The pneumatics and controls of a research arm, about 8 kg, need a common floor on an open frame. Two a year; indoors; handled bare-handed.

Datum: centre of the top face, x across, y along, in mm.
- Below: two slotted rails, 30 wide, centred at x = ±235, taking M6 nuts. Free length y = -525 to 730.
- Four valve banks at x = -110, y = ±120 and ±360; M4 screws 103 either side in y.
- Filter: M4 at (208, -440) and (208, -400).
- Dump valve: M4 at (170, -262) and (170, -218).
- Port blocks: M4 at (23, -265), (57, -235), (93, 365) and (127, 395).
- Control box: M4 at x = 65 and 175, y = -64 and 184; M3 spacers at x = 60 and 180, y = -30, 60 and 150.
- Screws enter from above and reach at most 6 below the top face. The frame stands low on the floor, so the underside can't be reached.

Twenty-six screws and spacers from above, with no access to nuts beneath, call for a plate thick enough to tap. At 6 mm an M4 thread has about eight turns, and the screws end flush or short of the underside.

Stiffness follows from that. Even with all 8 kg on the middle line, a 1,000 mm wide plate over a 440 mm gap sags 80 x 440³ / (48 x 70,000 x 18,000) = 0.1 mm.

The plate is 500 x 1,000 mm in 5052-H32. Its width ends flush with the rails' outer faces. Six 6.6 mm holes, at y = 0 and ±460 mm over each rail, take M6 screws into slot nuts.

The laser cuts the outline and the clearance holes in one pass, which suits two a year; the threads are then drilled and tapped. The corners are rounded to 6 mm, and rim and holes are chamfered 0.3 mm on both faces, since a laser edge is sharp to the hand.

The model, in CadQuery:

```python
"""Deck. The origin is the centre of the underside; the top face, the brief's datum, is at z = 6."""

import cadquery as cq

BAR = 30  # 30 x 30 slotted profile, slot 8, core for M8
CLEAR = {3: 3.4, 4: 4.5, 5: 5.5, 6: 6.6, 8: 9}
EDGE_BREAK = 0.3  # on cut edges that a hand meets
DECK_W, DECK_L, DECK_T, DECK_CORNER = 500, 1000, 6, 6
DECK_SCREWS = [(s * (DECK_W - BAR) / 2, 460 * k) for s in (-1, 1) for k in (-1, 0, 1)]
BANK_HOLES = 206
BANKS_AT = [(-110, 360 - 240 * k) for k in range(4)]
FILTER_AT, FILTER_HOLES = (170, -420), [(38, -20), (38, 20)]
VALVE_AT = (170, -240)
VALVE_HOLES = 44
BLOCK_HOLES = [(-17, -15), (17, 15)]
AIR_BLOCK_AT, GAS_BLOCK_AT = (40, -250), (110, 380)
BOX_AT = (120, 60)
BOX_L = 220
SHEET = 2
LID_FLANGE = 20
LID_HOLES = [(x, s * (BOX_L / 2 + SHEET + LID_FLANGE / 2 + 2)) for x in (-55, 55) for s in (-1, 1)]
BOARD_HOLES = [(x, y) for x in (-60, 60) for y in (-90, 0, 90)]


def spread(at, holes):
    return [(at[0] + x, at[1] + y) for x, y in holes]


def pair(distance):
    return [(0, -distance / 2), (0, distance / 2)]


SHORT_SCREWS = [*[p for at in BANKS_AT for p in spread(at, pair(BANK_HOLES))], *spread(FILTER_AT, FILTER_HOLES), *spread(BOX_AT, LID_HOLES)]
LONG_SCREWS = [*spread(AIR_BLOCK_AT, BLOCK_HOLES), *spread(GAS_BLOCK_AT, BLOCK_HOLES), *spread(VALVE_AT, pair(VALVE_HOLES))]
DECK_TAPS = {4: SHORT_SCREWS + LONG_SCREWS, 3: spread(BOX_AT, BOARD_HOLES)}

part = (
    cq.Workplane("XY")
    .rect(DECK_W, DECK_L)
    .extrude(DECK_T)
    .edges("|Z")
    .fillet(DECK_CORNER)
    .faces(">Z")
    .workplane()
    .pushPoints(DECK_SCREWS)
    .hole(CLEAR[6])
)
for size, places in DECK_TAPS.items():
    part = part.faces(">Z").workplane().pushPoints(places).hole(size)

result = part.faces("|Z").edges().chamfer(EDGE_BREAK)
```
